- The block passes the clamping force of a transformer's frame into the top of a coil. One stands at the front and one at the rear of each coil, on its centre line.
- Datum: the windings' top end, and distances outward from the core leg's middle.
- Four winding layers need support: 62 to 70, 80 to 88, 99 to 107 and 117 to 125 mm. A 1 mm band lies outside the last.
- Standing 8 mm above the windings are the coil's tube, whose outer face is at 62 mm, thin papers at 80 and 117 mm, and a barrier from 98 to 99 mm.
- An elastic pad presses down with up to 1.2 kN from 67 to 102 mm out. Its squeezed underside is 25 mm up.
- Sleeved live leads rise from 9.5 mm either side of the centre line.
- Hot spots of 220 °C; varnished in place.
- 4,800 a year.

The pad presses over 35 mm, but the four layers spread over 63 mm and have papers standing up between them. The block is therefore a comb: a beam 64 mm long and 25 mm high that rests on every layer and steps over what stands between. It is sawn from class 220 glass-polyester bar, which insulates and stays stiff when hot, and is then notched.

- **Notches.** Three, each 4 mm wide and 9 mm deep, clear the two papers and the barrier by 1 mm in height. Every layer keeps at least 6 mm of bearing.
- **Length.** The heel stands against the tube and the tip reaches the band's outer face.
- **Thickness 15 mm.** This leaves 2 mm to the sleeved lead on each side.
- **Strength.** The weakest section is 16 mm high, over the middle notch. The pad's force is centred 84.5 mm out, so the layers can't share it evenly. At worst only the innermost and the outermost bear, at 66 and 122 mm. The outermost then pushes up with 1200 x 18.5 / 56 = 396 N, 26 mm beyond that notch's inner edge: 396 x 26 / (15 x 16² / 6) = 16 MPa, which is low for this material.

The part in build123d (millimetres):

```python
"""Top block, drawn upside down: the edge that rests on the windings is y = 0, and the block's top is toward -y.

x runs outward from the heel, which stands 62 mm from the core leg's middle.
"""

from build123d import *

LIMB = 90
STACK = 110
WINDOW_H = 330
CORE_H = WINDOW_H + 2 * LIMB
CLAMP_H = 70
CLAMP_Z = (CORE_H - CLAMP_H) / 2  # middle of the frame clamp's height, from the core's middle
WINDING_H = 300
TUBE_T = 2
LAYER, DUCT, BARRIER_T = 8, 10, 1
WEDGE_T = 5
BORE_Y = STACK / 2 + WEDGE_T
SECONDARY_BUILD = TUBE_T
BARRIER_BUILD = SECONDARY_BUILD + 2 * LAYER + DUCT
PRIMARY_BUILD = BARRIER_BUILD + BARRIER_T
SECONDARY_DUCT_Y = BORE_Y + SECONDARY_BUILD + LAYER
MAIN_DUCT_Y = SECONDARY_DUCT_Y + DUCT + LAYER
PRIMARY_DUCT_Y = BORE_Y + PRIMARY_BUILD + DUCT + LAYER
COIL_FACE_Y = PRIMARY_DUCT_Y + DUCT + LAYER
BAND_T = 1
BLOCK_T, BLOCK_NOTCH = 15, (4, 9)
BLOCK_H = CLAMP_Z - CLAMP_H / 2 - WINDING_H / 2
COIL_PAD_T = 12
COIL_PAD_SQUEEZE = 2  # 0.9 kN a pad when cold; the windings grow 0.7 more than the frame's tie rods when hot
TOP_BLOCK_H = BLOCK_H - COIL_PAD_T + COIL_PAD_SQUEEZE
BLOCK_Y = BORE_Y + TUBE_T  # its heel stands against the tube
BLOCK_L = COIL_FACE_Y + BAND_T - BLOCK_Y
BLOCK_NOTCH_XS = [y + DUCT - BLOCK_Y for y in (SECONDARY_DUCT_Y, MAIN_DUCT_Y, PRIMARY_DUCT_Y)]
height = TOP_BLOCK_H

with BuildPart() as block:
    with BuildSketch():
        Rectangle(BLOCK_L, height, align=(Align.MIN, Align.MAX))
        with Locations([(x, 0) for x in BLOCK_NOTCH_XS]):
            Rectangle(*BLOCK_NOTCH, align=(Align.CENTER, Align.MAX), mode=Mode.SUBTRACT)
    extrude(amount=BLOCK_T / 2, both=True)

result = block.part
```
